I need a small locating piece for a glued boat seam, 10 in each boat and 2,000 a year. It stays buried in the adhesive.

Datum: the inner corner of the hull's trimmed top edge. The hull wall is 4.5 mm thick, and its inside leans inboard by 3 to 5° going down. The deck's edge must come to rest 1 mm above the hull's edge. A backing strip 3 mm thick must stand 3 mm off the hull's inside, with its foot 20 mm below the edge. Strips vary in thickness, and that must not change the 3 mm.

The piece has to stay put by itself while the strip is set on it. The adhesive should run on round it with as little interruption as possible, and nothing may show outside once the seam is faired.

Two thousand a year of something this small is easy to print, so it is solid ASA, printed lying on its side. The whole profile then lies in the layers, and it bonds like the shells round it.

A hook 0.8 mm thick lies on the hull's edge and carries the deck; with a film of adhesive on each face that makes the 1 mm gap. It reaches 2 mm over the 4.5 mm wall, so it stays hidden. The body hangs down the hull's inside at the mean of its leans and is 2.6 mm thick, which with adhesive on both faces makes the 3 mm bed. It locates the strip's hull-side face, so the strip's thickness doesn't matter. A toe at the bottom reaches nearly 2 mm under the strip's foot and carries it. Nothing on the piece grips the hull, so each is set on a dab of adhesive, which must harden before the strip goes on.

Both faces are relieved by 0.7 mm between their pads to let adhesive in behind and in front. The piece is only 6 mm wide, so the bead is barely broken.

CAD program (CadQuery, mm):

```python
"""Aft spacer."""

import math
import cadquery as cq

STRIP_DOWN = 20
STRIP_BED = 3  # from the hull's inside to the strip, however thick a strip forms
SEAM_GAP = 1  # adhesive between the trimmed edges, where it is faired and polished
SPACER_W, SPACER_HOOK, SPACER_PAD, SPACER_RELIEF, SPACER_TOE = 6, 2, 2.5, 0.7, 1.6
LAP_LEAN = 3.5615  # degrees by which the strips' lower legs lean in, on average at the aft spacers
BOND = 0.2  # film of adhesive on each face of the body; half as much on each face of the hook, twice as much under the strip's foot


def seam_spacer(lap_lean):
    """Its hook lies on the hull's edge and carries the deck's; a strip stands on its toe and against its pads. The adhesive runs on behind it and before it."""
    lean = math.radians(lap_lean)
    at = lambda bed, down: (bed / math.cos(lean) + down * math.tan(lean), -down)
    back, front, under, over = BOND, STRIP_BED - BOND, BOND / 2, SEAM_GAP - BOND / 2
    foot, seat = STRIP_DOWN - SPACER_PAD, STRIP_DOWN + 2 * BOND
    sole, tip = seat + SPACER_TOE, at(front + SPACER_HOOK, seat)[0]

    def relieved(face, relief, top):
        return [at(face, top), at(face + relief, top + 1), at(face + relief, foot - 1), at(face, foot)]

    outline = [
        (-SPACER_HOOK, under),
        at(back, -under),
        *relieved(back, SPACER_RELIEF, SPACER_PAD),
        at(back, seat),
        at(back + SPACER_RELIEF, sole),
        (tip, -sole),
        (tip, -seat),
        at(front, seat),
        *reversed(relieved(front, -SPACER_RELIEF, STRIP_DOWN / 2)),
        at(front, -over),
        (-SPACER_HOOK, over),
    ]
    return cq.Workplane("XY").polyline(outline).close().extrude(SPACER_W / 2, both=True)


result = seam_spacer(LAP_LEAN)
```
